This cover closes a robotic mower's chassis against rain, carries its controls and limits its floating shell; 30,000 a year. Heights count from the chassis rim, lengths from the rear axle: the rim is 204 wide with cut corners, from 314 ahead to 98 behind, with a 3 mm sealing cord in a groove 3.6 wide and 4.5 deep and twelve screw bosses outside it. Two 6 mm guide rods end 52.5 up, 56 each side and 140 ahead; an 11 mm height spindle passes through 75 ahead; a 116 x 110 mm display board hangs at 46, centred 16 behind; 3 mm pins hold the lid 59 up and 163.5 ahead, the stop bar 69 up and 25 ahead, and 70.5 up and 58 behind; two 16 x 24 mm shell boxes, 33 up, 55 each side and 221 ahead, land after 8 rearward or 5 forward, with up to 0.8 J.

One moulding has to seal, locate and stop things, so I choose PA6-GF30 with a 4 mm wall: stiff between screws, and every boss comes out of the mould. A tongue 2.4 mm wide enters the groove and squeezes the cord by 22%.

The middle rises to a flat deck 57 mm above the rim. It holds display board, keys and main switch, and the rods end in bosses below it. The spindle passes through a boss bored for an O-ring.

Three pairs of hinge points would be loose brackets on a plain lid; here they are lugs 4.4 mm thick, moulded on. The lid's pair hangs on the deck's sloping front, which also stops the open lid.

Each shell box lands between fences 4 mm thick and 10 mm high. Frontal bumps are the hard ones, so two buttresses back each rear fence. The fences are open to the outside, so rain runs off.

The part in build123d (millimetres):

```python
"""Cover. The nose points to -y; the origin lies on the floor under the rear axle, and the chassis rim at z = 139."""

import functools
import math
from build123d import *

DRAFT, RIB_DRAFT = 1.0, 0.6  # degrees
LEAD_IN = 0.5
SIDES = (1, -1)  # left, right
LID_FOOT = 201
LID_TONGUE = (132, -185)  # width, and y of its front edge; it is the open lid's stop
LID_HINGE, LID_EAR_X, LID_EAR, LID_OPEN = (-163.5, 198), 64, (3.5, 11, 4.8), 107  # an ear is so thick and wide, and reaches so far past the pin
LID_MAGNETS = [(-45, 26), (45, 26)]  # catch and sensor
STOP_HALF = 76
STOP_WALL = 2.5
STOP_HINGE = (-25, 208)
STOP_PIN = (58, 209.5)
STOP_ANGLE = 3.2
ARM_X = 68
ARM_THICK = 3
STOP_SPRINGS = [(-22, 62), (22, 62)]
STOP_SEAT = 213
SPRING_PEG = (6.2, 3)
LUG_THICK, LUG_R, LUG_GAP, CATCH_GAP, HINGE_RING = 4.4, 5.5, 0.8, 0.5, (3, 2)  # an O-ring on each of the lid's pins is squeezed by a fifth, and brakes it
PIN_D = 3
SMALL_MAGNET = (6, 3)
GLUE_GAP = 0.2
CHASSIS_WALL = 4
RIM_Z = 139
CHASSIS_CORNER = 14
CHASSIS_BLEND = 5.5
CHASSIS = [(58, -314), (102, -272), (102, 80), (84, 98)]  # left half at the rim
RIM_OUT = 6.3
GROOVE = (0.2, 3.8, 4.5)
CORD_D = 3
RIM_SCREWS = [(48, -323.3), (111.3, -250), (111.3, -140), (111.3, -54), (111.3, 50), (63, 107.3)]
FLOAT = 8
FLOAT_BACK = 5
FLOAT_SIDE = 3
SENSORS = [(93, 25)]
MAGNET_Z = 172
BUFFER_AT = (55, -221)
BUFFER = (16, 24)
FENCE = (4, 10)
ROOF_RIBS = (-160, -110, -60, -10, 52)
COVER_ROOF = [(-325, 145), (-245, 169), (62, 169), (110, 146)]
COVER_Z, DECK_Z, APRON_Z, CONSOLE_LEAN = 169, 196, 174, 14
CONSOLE = [(68, -171), (79, -40), (79, 90)]
CUTTER_Y = -150
CUT_HEIGHT = 40
LIFT = 20
ROD_X = 56
ROD_Y = 10
ROD_D = 6
SLEEVE_Z = (74, 124)
TRAVEL = LIFT + 0.5
DIAL_Y = -75
CAM_NECK = 11
DIAL_R = 28
DIAL_TURN = 150
STEPS = 9
DETENT_R = 25
DETENT_BALL = 5
DETENT_SEAT = 181
DETENT_MOUTH = DECK_Z + 0.5
PCB = 1.6
DISPLAY_AT = (0, 16, 185)
DISPLAY_HOLES = [(x, y) for x in (-52, 52) for y in (-49, 50)] + [(-52, -8), (52, -8), (-14, 5), (14, 5)]
HALL_Z = 158
HALL_HOLES = [(-13, 1), (13, 1)]
HALL_SENSOR = (0, 7.5)
LCD_Y = -20
LCD_VIEW = (64, 18)
PANE_SIZE = (74, 27, 1)
PANE_CORNER = 3
KEYS = 6
KEY_PITCH = 14
KEY_Y = 8
KEY_SIZE = (10, 8)
SWITCH_AT = (-44, -118)
RAIN_PINS = [(-7, 80), (7, 80)]
VENT_AT = (-32, 35)
VENT_HOLE = 5


def lean(height, degrees=DRAFT):
    return height * math.tan(math.radians(degrees))


def swung(point, hinge, degrees):
    """Where a point (y, z) comes to when it turns about a hinge along x."""
    return tuple(Vector(hinge) + (Vector(point) - Vector(hinge)).rotate(Axis.Z, degrees))[:2]


def paired(places):
    """Each place on the left, and its twin on the right."""
    return [(side * x, y) for x, y in places for side in SIDES]


def peg(d, root, tip, draft=RIB_DRAFT):
    """A boss or a core pin on the z axis: d across at z = root, and narrowing to z = tip."""
    plane, r, high = Plane((0, 0, root), z_dir=(0, 0, math.copysign(1, tip - root))), d / 2, abs(tip - root)
    return Solid.make_cone(r, r - lean(high, draft), high, plane) if draft else Solid.make_cylinder(r, high, plane)


def bore(d, z0, z1):
    return peg(d, z0, z1, 0)


def pilot(d, mouth, end):
    """A cored hole for a screw that cuts its own thread: d across at half its depth."""
    return peg(d + lean(abs(end - mouth), RIB_DRAFT), mouth, end)


def funnel(d, mouth, way, wide=LEAD_IN):
    """The lead-in of a hole that runs from its mouth up (1) or down (-1)."""
    return peg(d + 2 * wide, mouth, mouth + way * 2.2 * wide, 30)


def grown(points, by):
    """An anticlockwise polygon with its sides moved outward, all by as much or each by its own amount."""
    points, by = [Vector(p) for p in points], by if isinstance(by, list) else [by] * len(points)
    normals = [(b - a).normalized().cross(Vector(0, 0, 1)) for a, b in zip(points, points[1:] + points[:1])]
    corner = lambda m, n, a, b: (m + n) * ((a + b) / 2 / (1 + m.dot(n))) + ((m - n) * ((a - b) / 2 / (1 - m.dot(n))) if a != b else Vector())
    return [p + corner(normals[k - 1], normals[k], by[k - 1], by[k]) for k, p in enumerate(points)]


def contour(points, corner, z, by=0.0):
    face = Face(Wire.make_polygon(level(grown(points, by), z)))
    return (face.fillet_2d(corner + by, face.vertices()) if corner else face).outer_wire()


def slab(points, corner, root, tip, by=0.0, draft=DRAFT):
    """A round-cornered polygon, grown by so much at z = root and narrowing to z = tip."""
    plane = Plane((0, 0, root), z_dir=(0, 0, math.copysign(1, tip - root)))
    prism = Solid.extrude(Face(contour(points, corner, root, by)), (0, 0, tip - root))
    return prism.draft(prism.faces().sort_by(Axis.Z)[1:-1], plane, draft) if draft else prism


def oblong(width, depth, x=0.0, y=0.0):
    return [(x + a * width / 2, y + b * depth / 2) for a, b in ((1, -1), (1, 1), (-1, 1), (-1, -1))]


def whole(half):
    return [*half, *((-x, y) for x, y in half[::-1])]


def level(row, z):
    return [Vector(p.X, p.Y, z) for p in row]


def side_lines(points, rise=0.0):
    points = [Vector(0, y, z + rise) for y, z in points]
    return [*map(Edge.make_line, points, points[1:])]


def between(edges, z, half_width=260):
    """All that lies between a side profile and the height z."""
    a, b = edges[0] @ 0, edges[-1] @ 1
    corners = [b, Vector(0, b.Y, z), Vector(0, a.Y, z), a]
    return Solid.extrude(Face(Wire([*edges, *map(Edge.make_line, corners, corners[1:])])).translate((-half_width, 0, 0)), (2 * half_width, 0, 0))


def across(side, x, y, z):
    """A plane whose z points out of the left or the right side."""
    return Plane((side * x, y, z), (0, side, 0), (side, 0, 0))


def board_holes(at, holes):
    return [(at[0] + x, at[1] + y) for x, y in holes]


def ear(place, d, root, tip, reach=9):
    """A tab from the chassis' rim out to a boss."""
    x, y = place
    inward = Vector(-math.copysign(1, x), 0) if abs(x) > CHASSIS[1][0] else Vector(0, -math.copysign(1, y))
    return Plane((x, y, 0), inward, (0, 0, 1)) * slab(oblong(reach + d / 2, d, reach / 2 - d / 4), 0.3 * d, root, tip)


def rod_places():
    return paired([(ROD_X, CUTTER_Y + ROD_Y)])


def console_front(z):
    """The y of the console's sloping front, on which the open lid's tongue lands."""
    y, at = swung((LID_TONGUE[1], LID_FOOT), LID_HINGE, LID_OPEN)
    return y + lean(z - at, CONSOLE_LEAN)


def cover_body(wall):
    with BuildPart() as console:
        add(slab(whole(CONSOLE), 8, DECK_Z - wall, 145, -wall, -DRAFT))
        add(between(side_lines([(-200, APRON_Z - wall), *((console_front(z - wall) + wall, z - wall) for z in (APRON_Z, DECK_Z + 1))]), 210), mode=Mode.SUBTRACT)
    with BuildPart() as body:
        add(slab(whole(CHASSIS), CHASSIS_CORNER, RIM_Z - wall, COVER_Z + 5, -wall + lean(wall)))
        add(between(side_lines(COVER_ROOF, -wall), 210), mode=Mode.SUBTRACT)
        fillet(body.edges().filter_by(lambda edge: edge.bounding_box().min.Z > RIM_Z + 0.1), CHASSIS_BLEND - wall)
        add(console.part)
    return body.part


def hinge_lugs():
    """(x of the outer face, y, z, thickness of what rides on the pin) of the lugs for the lid, for the stop bar's arms and for its slots."""
    return [(LID_EAR_X - LUG_GAP, *LID_HINGE, LID_EAR[0]), (ARM_X - LUG_GAP, *STOP_HINGE, ARM_THICK), (STOP_HALF - STOP_WALL - LUG_GAP, *STOP_PIN, STOP_WALL)]


def hinge_ring_seat():
    """Its diameter, and its depth in the lug's face."""
    return HINGE_RING[0] + 2 * HINGE_RING[1] + 0.5, 0.8 * HINGE_RING[1] - LUG_GAP


def lug(side, x, y, z):
    """It stands on the deck; ahead of the deck it is a bracket on the console's front, and the lid's nose swings through below it."""
    bracket = y < console_front(DECK_Z)
    foot = [(console_front(z - 13) + 1, z - 13), (y + 18, DECK_Z - 1)] if bracket else [(y + s * (LUG_R + 2), DECK_Z - 0.5) for s in SIDES]
    with BuildPart() as part:
        with BuildSketch(Plane.YZ.offset(side * x)):
            with BuildLine() as line:
                CenterArc((y, z), LUG_R, 0, 360)
                Line(*foot)
            make_hull(line.edges())
        extrude(amount=2 * LUG_THICK, both=True)
        add(slab(oblong(LUG_THICK, 50, side * (x - LUG_THICK / 2), y), 0, APRON_Z, 220, lean(z - APRON_Z, RIB_DRAFT), RIB_DRAFT), mode=Mode.INTERSECT)
    return part.part


def hall_places():
    """Each board lies along the cover's side, with its sensor under a magnet of the shell."""
    return [Location((x, y, HALL_Z), -math.copysign(90, x)) * Pos(-Vector(HALL_SENSOR)) for x, y in paired(SENSORS)]


def fence(side):
    """Three walls round a buffer, open to the outside so that rain runs off; two buttresses back the one that takes a bump."""
    (x, y), (wide, long), (thick, high) = BUFFER_AT, BUFFER, FENCE
    front, rear, inner = y - long / 2 - FLOAT_BACK, y + long / 2 + FLOAT, x - wide / 2 - FLOAT_SIDE
    walls = [oblong(wide + 12, thick, side * (inner + wide / 2 + 2), at) for at in (front - thick / 2, rear + thick / 2)] + [oblong(thick, rear - front + 2, side * (inner - thick / 2), (front + rear) / 2)]
    buttresses = [slab(oblong(2.8, 14, side * (x + s * 6), rear + 8), 0, COVER_Z - 0.5, COVER_Z + high - 2, draft=RIB_DRAFT) for s in SIDES]
    return [*(slab(plan, 0, COVER_Z - 0.5, COVER_Z + high, lean(MAGNET_Z - COVER_Z, RIB_DRAFT), RIB_DRAFT) for plan in walls), *buttresses]


def catch_seat():
    return DECK_Z + 2 - CATCH_GAP - SMALL_MAGNET[1]


def key_places():
    return [(KEY_PITCH * (k - (KEYS - 1) / 2), KEY_Y) for k in range(KEYS)]


def keypad_plan():
    return oblong(KEYS * KEY_PITCH + 6, KEY_SIZE[1] + 10, 0, KEY_Y)


def dial_steps():
    return [2 * DIAL_TURN * k / (STEPS - 1) - DIAL_TURN - 90 for k in range(STEPS)]


@functools.cache
def make_cover():
    w, plan, under = CHASSIS_WALL, whole(CHASSIS), DECK_Z - CHASSIS_WALL
    display, hall = board_holes(DISPLAY_AT, DISPLAY_HOLES), [tuple((at * Pos(hole)).position)[:2] for at in hall_places() for hole in HALL_HOLES]
    rod_foot, tongue = CUT_HEIGHT + TRAVEL + SLEEVE_Z[1], RIM_Z - GROOVE[2] + 0.78 * CORD_D
    with BuildPart() as cover:
        add(cover_body(0))
        add(slab(plan, CHASSIS_CORNER, RIM_Z, RIM_Z + w, RIM_OUT))
        add([ear(place, 11, RIM_Z, RIM_Z + w) for place in paired(RIM_SCREWS)])
        add(cover_body(w), mode=Mode.SUBTRACT)
        add(slab(plan, CHASSIS_CORNER, RIM_Z, tongue, GROOVE[1] - 0.6) - slab(plan, CHASSIS_CORNER, tongue, RIM_Z, GROOVE[0] + 0.6))
        # on top: fences that limit the shell's float, hinge lugs, spring pins, the lid's rests, the detent's collar, the dial's stops
        add([*fence(1), *fence(-1), *(lug(side, x, y, z) for x, y, z, _ in hinge_lugs() for side in SIDES)])
        with Locations(*STOP_SPRINGS):
            _, top = swung((STOP_SPRINGS[0][1] + SPRING_PEG[0] / 2, STOP_SEAT - SPRING_PEG[1]), STOP_HINGE, -STOP_ANGLE)
            add(peg(SPRING_PEG[0], DECK_Z, top) - peg(2.4, top, DECK_Z))
        with Locations(*LID_MAGNETS):
            add(peg(10, DECK_Z, DECK_Z + 2) - peg(SMALL_MAGNET[0] + GLUE_GAP, DECK_Z + 2, DECK_Z))
        with Locations((0, DIAL_Y - DETENT_R)):
            add(peg(9, DECK_Z, DETENT_MOUTH))
        with Locations((0, DIAL_Y)):
            for side in SIDES:
                with Locations(Rotation(0, 0, side * DIAL_TURN - 90)):
                    add(slab(oblong(8, 3.2, 18, side * 2.9), 0, DECK_Z, DECK_Z + 6))
            with Locations(*(Rotation(0, 0, a) for a in dial_steps())):
                add(slab(oblong(5, 1.2, DIAL_R + 4.5), 0, DECK_Z, DECK_Z - 0.5), mode=Mode.SUBTRACT)  # ticks of the height scale
        # underneath
        add(slab(keypad_plan(), 4, under, under - 3, 2.1) - slab(keypad_plan(), 4, under - 3, under, 0.1))
        for y in ROOF_RIBS:
            add([slab(oblong(22, 2.6, side * 89, y), 0, COVER_Z - 1, COVER_Z - 12) for side in SIDES])
        add([*(slab(oblong(2 * 99, 2.6, 0, y), 0, COVER_Z - 1, COVER_Z - 11) for y in (-243, -198)), *(slab(oblong(2.6, 45, x, -220.5), 0, COVER_Z - 1, COVER_Z - 11) for x in (-22, 22))])
        for places, d, root, foot in ((display, 6.4, under, DISPLAY_AT[2] + PCB), (hall, 6.4, COVER_Z - w, HALL_Z + PCB), (rod_places(), 12.5, under, rod_foot), ([(0, DIAL_Y)], 20, under, under - 6),
                                      ([(0, DIAL_Y - DETENT_R)], 10, under, DETENT_SEAT - 2.5)):
            with Locations(*places):
                add(peg(d, root + 1, foot))
        for places, d, mouth, depth in ((display, 2.2, DISPLAY_AT[2] + PCB, 7.2), (hall, 2.2, HALL_Z + PCB, 7.2), (rod_places(), ROD_D + 0.25, rod_foot, under - rod_foot), ([(0, DIAL_Y)], CAM_NECK + 3.35, under - 6, 6),
                                        ([(0, DIAL_Y)], CAM_NECK + 0.3, under, w), ([(0, DIAL_Y - DETENT_R)], DETENT_BALL + 0.3, DETENT_MOUTH, DETENT_SEAT - DETENT_MOUTH), (paired(RIM_SCREWS), 4.4, RIM_Z, w), (RAIN_PINS, 3.4, under, w), ([VENT_AT], VENT_HOLE, under, w)):
            with Locations(*places):
                add(pilot(d, mouth, mouth + depth), mode=Mode.SUBTRACT)
        add([Pos(SWITCH_AT) * bore(20, under, DECK_Z), Pos(SWITCH_AT) * bore(27, under, DECK_Z - 2.5), Pos(LID_MAGNETS[0]) * peg(SMALL_MAGNET[0] + GLUE_GAP, DECK_Z + 2, catch_seat())], mode=Mode.SUBTRACT)
        with Locations(*rod_places()):
            add(peg(ROD_D + 2.6, rod_foot, rod_foot + 2, 35), mode=Mode.SUBTRACT)  # leads the rod in
        with Locations((0, DIAL_Y)):
            add([funnel(CAM_NECK + 3.35, under - 6, 1, 0.65), funnel(CAM_NECK + 0.3, under, 1, 0.4)], mode=Mode.SUBTRACT)  # lead the cam's O-ring and neck in
        add([slab(oblong(*LCD_VIEW, 0, LCD_Y), 1, DECK_Z, under - 1), slab(oblong(*PANE_SIZE[:2], 0, LCD_Y), PANE_CORNER, DECK_Z, DECK_Z - PANE_SIZE[2], 0.25)], mode=Mode.SUBTRACT)
        with Locations(*key_places()):
            add(slab(oblong(*KEY_SIZE), 2, DECK_Z, under - 1, 0.4), mode=Mode.SUBTRACT)
        add([across(side, x, y, z) * bore(PIN_D, -LUG_THICK - 1, 1) for x, y, z, _ in hinge_lugs() for side in SIDES], mode=Mode.SUBTRACT)
        with Locations(*(across(side, *hinge_lugs()[0][:3]) for side in SIDES)):
            wide, deep = hinge_ring_seat()
            add(bore(wide, -deep, 1), mode=Mode.SUBTRACT)
    return cover.part


result = make_cover()
```
